Two pistons raise a gate valve's door through one crossbar, which also backs up the closing toggle. Design that crossbar. Its datum is the common axis of two 10 mm steel pins at its ends, at mid-length; y runs along the pins, z up.

Each pin is 70 mm long and must end at y = ±104. Outward from the bar, each carries a toggle link (y = 60 to 70), a track roller centred at 76.5, and a piston's rod end bearing near 94. When shut, each link pushes 2.3 kN toward -x and the roller resists it. Each rod lifts with up to 690 N.

Two lift springs, 13 mm across, stand at y = ±52 with their feet at z = 7. The lever's underside comes down to z = 12, and its foot comes within 12.3 mm on the +x side. The bar travels 67 mm per stroke at up to 117 °C. We build 300 valves a year.

The bar starts and stops with every stroke, so low mass helps. In 7075-T6 it weighs about 0.12 kg; steel would be 0.33 kg. It is a plain milled block, 22 x 119.6 x 18 mm, which clears the lever's foot by 1.3 mm and leaves the links 0.2 mm of side play.

The pins are pressed 25.8 mm deep, down to a shoulder that sets where they end. A smaller hole beyond each shoulder takes the trapped air. Over that grip, the rod's lift and the couple between link and roller together press the seat's mouth with about 40 MPa.

The spring pockets are 14 mm wide but only 2 mm deep. They lie right above the pin seats, and this depth leaves 2 mm of metal between. It is enough to locate the springs' feet.

CAD program (build123d, mm):

```python
"""Thrust plate."""

from collections import namedtuple
from math import radians, tan
from build123d import *

LINK_W = 10
LEVER_L = 140
THRUST_W, THRUST_L, THRUST_T = 22, LEVER_L - 2 * LINK_W - 0.4, 18
PIN_D = 10
THRUST_PIN_L = 70
PIN_OUT = 21
GUIDE_Y = 71
GUIDE_T = 12
SPRING_Y = 52
SPRING_SEAT_D = 14
SPRING_H = 7
LEAD_IN = 1
LEAD_ANGLE = 30
Y_COLUMN = GUIDE_Y + GUIDE_T
Y_THRUST_PIN = Y_COLUMN + PIN_OUT - THRUST_PIN_L
PRESS = 0.03
PITCH = {3: 0.5, 4: 0.7, 5: 0.8, 6: 1, 8: 1.25, 12: 1}
CLEAR = {3: 3.4, 4: 4.5, 5: 5.5, 6: 6.6, 8: 9}
SIDES = (-1, 1)
Y = Vector(0, 1, 0)
Z = Vector(0, 0, 1)
STANDING = (Align.CENTER, Align.CENTER, Align.MIN)
Holes = namedtuple("Holes", "kind spots way d depth through seat lead_in", defaults=(False, None, 0))


def grid(xs, ys, zs):
    return [(x, y, z) for x in xs for y in ys for z in zs]


def both(*sizes):
    return [side * size for size in sizes for side in SIDES]


def pin_seats(x, z, face, floor, beyond=10):
    """A pin is pressed in from each end down to a shoulder; a smaller hole beyond it takes the air."""
    return [Holes(kind, [(x, side * face, z)], -side * Y, d, face - floor + more, lead_in=lead_in)
            for side in SIDES for kind, d, more, lead_in in (("bore", PIN_D - PRESS, 0, LEAD_IN / 2), ("drill", CLEAR[5], beyond, 0))]


def pilot(holes):
    """Diameter and depth of the drilled hole under a thread or a reamed seat."""
    if holes.kind == "tap":
        return round(holes.d - PITCH[holes.d], 1), holes.depth + 1.6 * PITCH[holes.d]
    return (round(holes.d) - 0.2, holes.depth + 0.6) if holes.kind == "ream" else (holes.d, holes.depth)


THRUST_HOLES = [
    Holes("flat", grid([0], both(SPRING_Y), [THRUST_T / 2]), -Z, SPRING_SEAT_D, THRUST_T / 2 - SPRING_H), *pin_seats(0, 0, THRUST_L / 2, Y_THRUST_PIN)]


def flared(d, lead_in):
    return d / 2 + lead_in * tan(radians(LEAD_ANGLE))


def sink(table):
    """Cuts a table of holes into the part being built."""
    for holes in table:
        with Locations(*[Plane(spot, z_dir=holes.way) for spot in holes.spots]):
            for d, depth in sorted({(holes.d, holes.depth), None if holes.through else pilot(holes), holes.seat} - {None}):
                Cylinder(d / 2, depth, align=STANDING, mode=Mode.SUBTRACT)
            if holes.lead_in:
                Cone(flared(holes.d, holes.lead_in), holes.d / 2, holes.lead_in, align=STANDING, mode=Mode.SUBTRACT)


with BuildPart() as part:
    Box(THRUST_W, THRUST_L, THRUST_T)
    sink(THRUST_HOLES)

result = part.part
```
